A turning crank has to swing a toy's tail to and fro through a spring-loaded clutch. This part takes the crank's motion to the clutch.

Datum: pivot axis; z = 0 at the clutch ring's underside, z up.
- Pivot pin: 2.5 mm; its collar holds the part down at z = 9.9.
- Crank: a 2.4 mm peg circles at 3 mm radius round (0, 7). It reaches down to z = 7.9, with a 0.3 mm chamfer at its end; the crank's underside is at z = 10.2.
- Spring: 7.6 mm outside, 6.2 mm inside, pushes up at z = 7.5 with 11 to 13 N.
- Clutch ring: two forks on the x axis, open outward from 6.6 mm radius, with gaps of 2.55 mm, up to z = 3. It must lift 0.8 mm freely.
- The tail's spigot, 5.3 mm across, ends at z = 5.2.
- Torque: 90 mN m at worst.
- A motor housing stands at y = 13.5.

Greased, indoor, 50,000 a year.

The peg's distance from the pivot runs from 4 to 10 mm, so the part has a radial slot, 2.6 mm wide, on an arm that ends at 12.9 mm. The worst load comes at 4 mm: 90 / 4 = 22.5 N. Peg and slot touch over 1.3 mm of height, so that is 22.5 / (2.4 x 1.3) = 7.2 MPa. The slot's upper edge is flared, so the peg finds it in assembly.

Two dogs, 8 mm from the axis, reach down into the forks. Far out, they carry only 90 / 16 = 5.6 N each, so friction hinders the ring's lift less than it would nearer the axis. Bending at a dog's root is 5.6 x 6 / 2.5 mm³ = 13 MPa. PA6 is tough enough for such slim fingers.

A 5.4 mm hub goes down inside the spring and centres it, and ends 0.2 mm above the spigot. The plate is 2.4 mm thick and fills the height between spring and collar.

It is injection moulded with a straight pull; dogs, hub and slot all lie along it.

The part in CadQuery (millimetres):

```python
"""Rocker. Here z = 0 is the plate's underside, which is z = 7.5 in the brief.

ROCKER_Z, CLUTCH_Z and SPIGOT_TOP are heights in the whole toy, 16.4 more than in the brief; only their differences count.
"""

import math
import cadquery as cq

DRAFT, RIB_DRAFT = 1, 0.6
CRANK_THROW, CRANK_DISTANCE, CRANK_PEG = 3, 7, 2.4
ROCKER_PIN_D = 2.5
RUN = 0.15
LEAD_IN = 0.3
ROCKER_Z, ROCKER_T, ROCKER_HUB, SLOT_PLAY, SLOT_LEAD = 23.9, 2.4, 5.4, 0.2, 0.4
CLUTCH_Z = 16.4
SPIGOT_TOP = 21.6
DOG_R = 8
DOG_W = 2.4
DOG_L = 2.2
SPRING_D = 7.6
SIDES = (-1, 1)


def post(d, tip, draft=DRAFT):
    """A round boss from z = 0 down to its tip, d across there and drafted toward its root."""
    grow = abs(tip) * math.tan(math.radians(draft))
    return cq.Workplane("XY").circle(d / 2 + grow).extrude(tip, taper=draft)


def ribs(points, length, width, tip, draft=RIB_DRAFT):
    """Pads from z = 0 down to their tips, length by width there and drafted toward their roots."""
    grow = abs(tip) * math.tan(math.radians(draft))
    return (
        cq.Workplane("XY")
        .pushPoints(points)
        .rect(length + 2 * grow, width + 2 * grow)
        .extrude(tip, taper=draft)
    )


def slot():
    width = CRANK_PEG + SLOT_PLAY
    return (
        cq.Workplane("XY", origin=(0, CRANK_DISTANCE, ROCKER_T - SLOT_LEAD))
        .slot2D(2 * CRANK_THROW + 0.2 + width, width, 90)
    )


arm_w = CRANK_PEG + 3.4
dogs = (
    ribs([(side * DOG_R, 0) for side in SIDES], DOG_L, DOG_W, CLUTCH_Z + 0.3 - ROCKER_Z)
    .faces("<Z")
    .edges()
    .chamfer(LEAD_IN)
)

rocker = (
    cq.Workplane("XY")
    .circle(SPRING_D / 2 + 0.4)
    .extrude(ROCKER_T)
    .union(
        cq.Workplane("XY")
        .slot2D(2 * DOG_R + DOG_L + 1.6, DOG_W + 2.4)
        .extrude(ROCKER_T)
    )
    .union(
        cq.Workplane("XY", origin=(0, (CRANK_DISTANCE + CRANK_THROW) / 2, 0))
        .slot2D(CRANK_DISTANCE + CRANK_THROW + arm_w, arm_w, 90)
        .extrude(ROCKER_T)
    )
    .union(dogs)
    .union(post(ROCKER_HUB, SPIGOT_TOP + 0.2 - ROCKER_Z))  # centres the spring
    .cut(slot().extrude(SLOT_LEAD - ROCKER_T))
    .cut(slot().extrude(SLOT_LEAD, taper=-45))
    .faces(">Z")
    .workplane(origin=(0, 0, 0))
    .cskHole(ROCKER_PIN_D + RUN, ROCKER_PIN_D + RUN + 2 * LEAD_IN, 90)
)

result = rocker
```
